Four suction cups in a row hold a wood panel across its 1220 mm width, and this part carries them under a robot's gripper frame. Positions are from its middle. Two vertical tubes, 38 mm across, press on its top at 150 mm either side, each with an M8 rod through it that pulls from below. The cups' guides stand upright at 240 and 500 mm either side; they are threaded M14 x 1 for 92 mm and have a 6 mm nut on top. A cup pulls with up to 265 N. Nothing may stick out past the panel, because stacks stand close together. The robot carries the weight. Each gripper has two such rows, so 600 are needed a year.

Outside each support hang two cups, at 90 and 350 mm, so the beam bends with 265 x 0.44 m = 117 N m. A hollow 40 x 80 mm slotted profile in 6063-T6, set upright, is stiff in that direction and light, and it is bought by the length and only sawn and drilled.

The 80 mm height suits the guides: with the 6 mm nut it uses 86 of their 92 mm thread. The 40 mm top is flat over 36 mm, so it seats all but the outer rim of the 38 mm tubes, which bear on both sides of its slot.

Guide holes are 14.5 mm and go right through the middle. The floors of the side slots are 15.6 mm apart, so the holes just fit between them. Two 9 mm holes take the M8 rods.

At 1200 mm the beam stays 10 mm inside each edge of the panel. Its open ends are chamfered 0.3 mm.

The part in FreeCAD (millimetres):

```python
"""Long cross beam. Its length runs along z, from its middle, and its top faces +y."""

import FreeCAD as App
import Part
from FreeCAD import Vector

CLEARANCE = {3: 3.4, 4: 4.5, 5: 5.5, 6: 6.6, 8: 9, 10: 11, 12: 13.5, 16: 17.5, 20: 22}


def grid(x, y):
    return [(i * x / 2, j * y / 2) for i, j in ((1, 1), (-1, 1), (-1, -1), (1, -1))]


PROFILE_BREAK = 0.3  # on the cut edges that a hand meets: of the slot profiles
PROFILE = (40, 80)
PROFILE_CORE = 6.8
PROFILE_CORES = [(0, 20), (0, -20)]
PROFILE_SLOT = [(4.1, 0), (4.1, 4.3), (10, 4.3), (10, 7), (4.8, 12.2)]  # half width, depth
PROFILE_VOID = [(17.5, 7.5), (12.2, 7.5), (5, 14.5), (-5, 14.5), (-12.2, 7.5), (-17.5, 7.5)]
PROFILE_CORNER_VOID, PROFILE_CORNERS = 5.6, grid(30, 70)
MAIN_BEAM_GAP = 300
CUP_RAIL = 1200
RAIL_CUPS = (-500, -240, 240, 500)
STEM_THREAD = (14, 1)


def beam_holes(hanger_gap, cups):
    """Spots (x, z) and diameter of the holes that go up through the beam."""
    return ([(0, hanger_gap / 2), (0, -hanger_gap / 2)], CLEARANCE[8]), ([(0, at) for at in cups], STEM_THREAD[0] + 0.5)


CUP_RAIL_HOLES = beam_holes(MAIN_BEAM_GAP, RAIL_CUPS)


def break_edges(part, size):
    """Chamfers the cut edges at both ends of the profile."""
    return part.makeChamfer(size, [e for e in part.Edges if e.BoundBox.ZLength < 1e-3])


def drill(part, *patterns):
    """Sinks the holes into the part, from its underside."""
    tools = []
    for spots, d in patterns:
        tools += [Part.makeCylinder(d / 2, PROFILE[1], Vector(x, -PROFILE[1] / 2, z), Vector(0, 1, 0)) for x, z in spots]
    return part.cut(tools).removeSplitter()


def profile_section():
    """The rim of the 40 x 80 profile with its six slots, and its hollows."""
    x, y = PROFILE[0] / 2, PROFILE[1] / 2
    slot = [(-u, depth) for u, depth in PROFILE_SLOT] + PROFILE_SLOT[::-1]
    half = [(x, 2 - y), *((x - depth, at + u) for at in (-x, x) for u, depth in slot), (x, y - 2), (x - 2, y), *((-u, y - depth) for u, depth in slot), (2 - x, y)]
    hollows = [[(u + i, v + j) for i, j in grid(PROFILE_CORNER_VOID, PROFILE_CORNER_VOID)] for u, v in PROFILE_CORNERS]
    return half + [(-u, -v) for u, v in half], [PROFILE_VOID + [(-u, -v) for u, v in PROFILE_VOID], *hollows]


def prism(points, long):
    corners = [Vector(x, y, -long / 2) for x, y in points]
    return Part.Face(Part.makePolygon(corners + corners[:1])).extrude(Vector(0, 0, long))


def beam(long, *holes):
    rim, hollows = profile_section()
    voids = [prism(hollow, long) for hollow in hollows]
    voids += [Part.makeCylinder(PROFILE_CORE / 2, long, Vector(x, y, -long / 2)) for x, y in PROFILE_CORES]
    part = prism(rim, long).cut(voids)
    part = break_edges(part, PROFILE_BREAK)
    return drill(part, *holes)


result = beam(CUP_RAIL, *CUP_RAIL_HOLES)
Part.show(result)
```
